- Hinges one rear leg of a folding ladder to the handrail above it.
- Handrail: straight 25 mm round tube at this point.
- Hinge axis: square across the handrail, 38 mm under its axis.
- Rear leg: 25 mm round tube on a 6 mm pin. It ends 14 mm above the pin, plug included, and swings 38 degrees between open and folded without touching anything.
- Load: up to about 800 N through the pin with a 120 kg user near one end of a step.
- The leg mustn't rock sideways in the hinge.
- Fingers come near it, and the room is often damp.
- Two per ladder, 120,000 a year.

Supporting the pin on both sides of the leg keeps it from tilting, so the bracket is a U of 2 mm DC01 steel with two cheeks. They stand 26 mm apart, which leaves 0.5 mm each side of the leg. Half of 800 N on 6 x 2 mm of cheek is only 33 MPa.

The middle of the U is pressed into a saddle that cradles the underside of the handrail and spreads the load over it. A round saddle could still roll round the tube, so two 5 mm rivets, 28 mm apart, go through saddle and tube and stop the bracket from rolling and from pivoting.

The leg's top corner swings at √(14² + 12.5²) = 18.8 mm from the pin. The saddle's underside is 23.5 mm away, so it clears by 4.7 mm, and the rivets' tails by nearly 4 mm. Each cheek narrows from 50 mm at the rail to an 11 mm radius round the pin. Saddle and cheeks are formed in one stroke, then trimmed and pierced, tumbled to take off the edges and powder coated.

The model, in CadQuery:

```python
"""Bracket. x runs along the handrail's axis; the pivot lies under the origin."""

from math import asin, cos, radians, sin
import cadquery as cq

TUBE = 25
HINGE_DROP = 38
BRACKET_T = 2
BRACKET_GAP, BRACKET_R, BRACKET_NOSE = 26, 2, 11
BRACKET_FRONT, BRACKET_REAR, BRACKET_PITCH = 14, 36, 28
HOLE = 6.4
SMALL_HOLE = 5.4


def bracket_section():
    """The section of the sheet: a saddle for the handrail, two shoulders and the cheeks."""
    saddle, shoulder = (TUBE + BRACKET_T) / 2, BRACKET_R + BRACKET_T / 2
    wrap = asin((BRACKET_GAP / 2 - BRACKET_R) / (saddle + shoulder))
    turn_z = -(saddle + shoulder) * cos(wrap)
    bottom = -HINGE_DROP - 2 * BRACKET_NOSE
    inner, outer = BRACKET_GAP / 2, BRACKET_GAP / 2 + BRACKET_T
    top, under = TUBE / 2, TUBE / 2 + BRACKET_T
    return (
        cq.Workplane("YZ")
        .moveTo(-outer, bottom)
        .lineTo(-outer, turn_z)
        .tangentArcPoint((-top * sin(wrap), -top * cos(wrap)), relative=False)
        .threePointArc((0, -top), (top * sin(wrap), -top * cos(wrap)))
        .tangentArcPoint((outer, turn_z), relative=False)
        .lineTo(outer, bottom)
        .lineTo(inner, bottom)
        .lineTo(inner, turn_z)
        .tangentArcPoint((under * sin(wrap), -under * cos(wrap)), relative=False)
        .threePointArc((0, -under), (-under * sin(wrap), -under * cos(wrap)))
        .tangentArcPoint((-inner, turn_z), relative=False)
        .lineTo(-inner, bottom)
        .close()
    )


def nose(angle):
    """The point of the nose's arc at an angle in degrees."""
    a = radians(angle)
    return BRACKET_NOSE * cos(a), -HINGE_DROP + BRACKET_NOSE * sin(a)


shoulder = -TUBE / 2 - BRACKET_T
side = (
    cq.Workplane("XZ")
    .moveTo(-BRACKET_FRONT, shoulder)
    .lineTo(-BRACKET_FRONT, 0)
    .lineTo(BRACKET_REAR, 0)
    .lineTo(BRACKET_REAR, shoulder)
    .lineTo(*nose(187 + 131))
    .threePointArc(nose(187 + 131 / 2), nose(187))
    .close()
    .moveTo(0, -HINGE_DROP)
    .circle(HOLE / 2)
    .extrude(TUBE, both=True)
)
small_holes = (
    cq.Workplane("XY")
    .pushPoints([(0, 0), (BRACKET_PITCH, 0)])
    .circle(SMALL_HOLE / 2)
    .extrude(TUBE, both=True)
)
bracket = (
    bracket_section()
    .extrude(2 * BRACKET_REAR, both=True)
    .intersect(side)
    .cut(small_holes)
)

result = bracket
```
